Inside a conveyor's drum motor, this internal gear takes the torque from a small pinion and turns the drum's front housing. All positions are measured from the housing face on which it sits.

- Housing: a 56.96 mm pilot, 3 mm high, a 48 mm bearing boss up to 20 mm, and six M3 threads on a 69 mm circle.
- Pinion: 12 straight teeth, module 1, 20° pressure angle, profile shift +0.4, tip diameter 14.6 mm. It lies from 22 to 35 mm, on an axis 20 mm from the drum's.
- Ratio 52:12, in both directions, at about 130 rpm.
- Torque on the drum 8.4 Nm, and up to 21 Nm at a cold start.
- A fixed casting begins at 36 mm. The shell round the gear has a 77 mm bore.
- It runs in ISO VG 68 oil and is not replaced in service.
- Yearly need: 4,000.

At a cold start the teeth carry 21 Nm / 26 mm = 810 N, and they must last as long as the drum. I chose 42CrMo4, turned from tube, broached and then nitrided. Nitriding is done at a moderate temperature, so the broached teeth keep their shape.

The broach needs a clear way through. The teeth are therefore straight and open at both ends, and the 57 mm bore in front of them is wider than their 55.3 mm root. The same bore, ground at its mouth, centres the rim on the pilot.

There are 52 teeth with the pinion's own shift of 0.4, which keeps the axes 20 mm apart. The 51 mm tip bore leaves 0.35 mm at the pinion's roots. The teeth run from 23 to 34 mm, inside the pinion's width by 1 mm at each end and 2 mm short of the casting.

The 4 mm flange has six 3.4 mm holes. A 62 mm body leaves 0.75 mm beside the 5.5 mm screw heads.

The model, in FreeCAD:

```python
"""Geared rim."""

from math import acos, atan, cos, degrees, pi, radians, sin, sqrt, tan
import FreeCAD as App
import Part
from FreeCAD import Vector

SHIFT = 0.4
TOPPING = 0.1
BACKLASH = 0.04
SLOW_M = 1
RIM_TEETH = 52
RIM_BORE, RIM_D, RIM_L, RIM_FACE, RIM_BACKLASH = 51, 62, 34, 11, 0.08
RIM_FLANGE_D = 75
RIM_FLANGE_T = 4
RIM_CIRCLE = 69
RIM_SCREWS = 6
REGISTER_D = 57


def section(points):
    """Half section of a round piece from (diameter, z) or (diameter, z, corner radius)."""
    corners = [Vector(d / 2, 0, z) for d, z, *_ in points]
    ends, edges = [], []
    for i, (d, z, *radius) in enumerate(points):
        corner = corners[i]
        if radius:
            # rounded corners are square
            back = (corners[i - 1] - corner).normalize() * radius[0]
            ahead = (corners[(i + 1) % len(corners)] - corner).normalize() * radius[0]
            middle = corner + (back + ahead) * (1 - sqrt(0.5))
            ends.append((corner + back, middle, corner + ahead))
        else:
            ends.append((corner, None, corner))
    for (start, middle, end), following in zip(ends, ends[1:] + ends[:1]):
        if middle is not None:
            edges.append(Part.Arc(start, middle, end).toShape())
        edges.append(Part.LineSegment(end, following[0]).toShape())
    return Part.Face(Part.Wire(edges))


def polar(r, angle):
    return Vector(r * cos(radians(angle)), r * sin(radians(angle)), 0)


def pitch_d(module, teeth, helix=0):
    return module * teeth / cos(radians(helix))


def tip_d(module, teeth, shift, helix=0):
    return pitch_d(module, teeth, helix) + 2 * module * (1 + shift - TOPPING * (teeth < 17))


def flanks(module, teeth, shift, helix=0, backlash=BACKLASH, between=None):
    """Rising and falling 20 degree involute flank of each tooth, as points; the first tooth is on +x."""
    pitch_r, tip = pitch_d(module, teeth, helix) / 2, tip_d(module, teeth, shift, helix) / 2
    root, tip = between or (pitch_r + module * (shift - 1.25), tip)
    pressure = atan(tan(radians(20)) / cos(radians(helix)))
    base = pitch_r * cos(pressure)
    at_base = (pi / 2 + 2 * shift * tan(radians(20))) / teeth - backlash / (2 * pitch_r) + tan(pressure) - pressure
    radii = [root + (tip - root) * i / 5 for i in range(6)]
    roll = [acos(min(1, base / r)) for r in radii]
    half = [(r, degrees(at_base - tan(a) + a)) for r, a in zip(radii, roll)]
    return [flank for k in range(teeth) for flank in ([polar(r, 360 * k / teeth - a) for r, a in half],
                                                      [polar(r, 360 * k / teeth + a) for r, a in half[::-1]])]


def gear_face(sides):
    edges = []
    for flank, following in zip(sides, sides[1:] + sides[:1]):
        curve = Part.BSplineCurve()
        curve.interpolate(flank)
        edges.append(curve.toShape())
        start, end = flank[-1], following[0]
        middle = (start + end).normalize() * start.Length
        edges.append(Part.Arc(start, middle, end).toShape())
    return Part.Face(Part.Wire(edges))


RIM_SPACES = flanks(SLOW_M, RIM_TEETH, SHIFT, backlash=-RIM_BACKLASH,
                    between=(RIM_BORE / 2, tip_d(SLOW_M, RIM_TEETH, SHIFT) / 2 + SLOW_M / 4))
RIM_OUTSIDE = [(RIM_D - 1, RIM_L), (RIM_D, RIM_L - 0.5), (RIM_D, RIM_FLANGE_T, 0.4), (RIM_FLANGE_D, RIM_FLANGE_T), (RIM_FLANGE_D, 0)]
# solid to the axis at the toothed end: the gear cut opens the bore together with the tooth spaces
RIM_INSIDE = [(REGISTER_D + 1, 0), (REGISTER_D, 0.5), (REGISTER_D, RIM_L - RIM_FACE), (0, RIM_L - RIM_FACE), (0, RIM_L)]

rim = section(RIM_OUTSIDE + RIM_INSIDE).revolve(Vector(0, 0, 0), Vector(0, 0, 1), 360)
rim = rim.cut(gear_face(RIM_SPACES).extrude(Vector(0, 0, RIM_L)))
for k in range(RIM_SCREWS):
    rim = rim.cut(Part.makeCylinder(3.4 / 2, RIM_FLANGE_T, polar(RIM_CIRCLE / 2, 360 * k / RIM_SCREWS)))

result = rim
Part.show(result)
```
